- Carries a servo motor's ratings and serial number: seven short lines, letters 2 mm high.
- Goes on the flat side of a painted aluminium housing, between two lengthwise grooves whose near edges are 50 mm apart.
- The housing warms and cools daily and may reach 100 °C.
- Coolant mist, oil, hosing and wiping hands; it must stay on and not be picked off.
- 4,000 a year.

Seven lines at a 3 mm pitch take 21 mm, so the label is 25 high, with a margin above and below, and 28 long. That lies well inside the 50 mm flat, so no edge bridges a groove where water could get under it.

It is white polyester film, which stands oil, coolant and the housing's heat better than paper or vinyl. At 0.2 thick it lies close to the paint and offers little edge to catch. The corners are rounded to 1.5, because a sharp corner is where a label starts to peel. A steel-rule die cuts the outline from self-adhesive sheet.

CAD program (build123d, mm):

```python
"""Rating label."""

import math
from build123d import *

LABEL_W = 28
LABEL_H = 25
LABEL_T = 0.2


def corners(x, y):
    return [(x, y), (-x, y), (-x, -y), (x, -y)]


def rounded_outline(points):
    """A face from (x, y) corners; a third number rounds that corner."""
    edges, ends = [], []
    for k, (x, y, *radius) in enumerate(points):
        here = Vector(x, y)
        back, on = ((Vector(*p[:2]) - here).normalized() for p in (points[k - 1], points[(k + 1) % len(points)]))
        half = math.radians(back.get_angle(on)) / 2
        run = radius[0] / math.tan(half) if radius else 0
        ends.append((here + back * run, here + on * run))
        if radius:
            crest = here + (back + on).normalized() * (radius[0] / math.sin(half) - radius[0])
            edges.append(Edge.make_three_point_arc(ends[-1][0], crest, ends[-1][1]))
    edges += [Edge.make_line(a[1], b[0]) for a, b in zip(ends, ends[1:] + ends[:1]) if (a[1] - b[0]).length > 1e-6]
    face = Face(Wire(edges))
    return face if face.normal_at().Z > 0 else -face


LABEL_OUTLINE = [(x, y, 1.5) for x, y in corners(LABEL_W / 2, LABEL_H / 2)]

with BuildPart() as label:
    extrude(rounded_outline(LABEL_OUTLINE), LABEL_T)

result = label.part
```
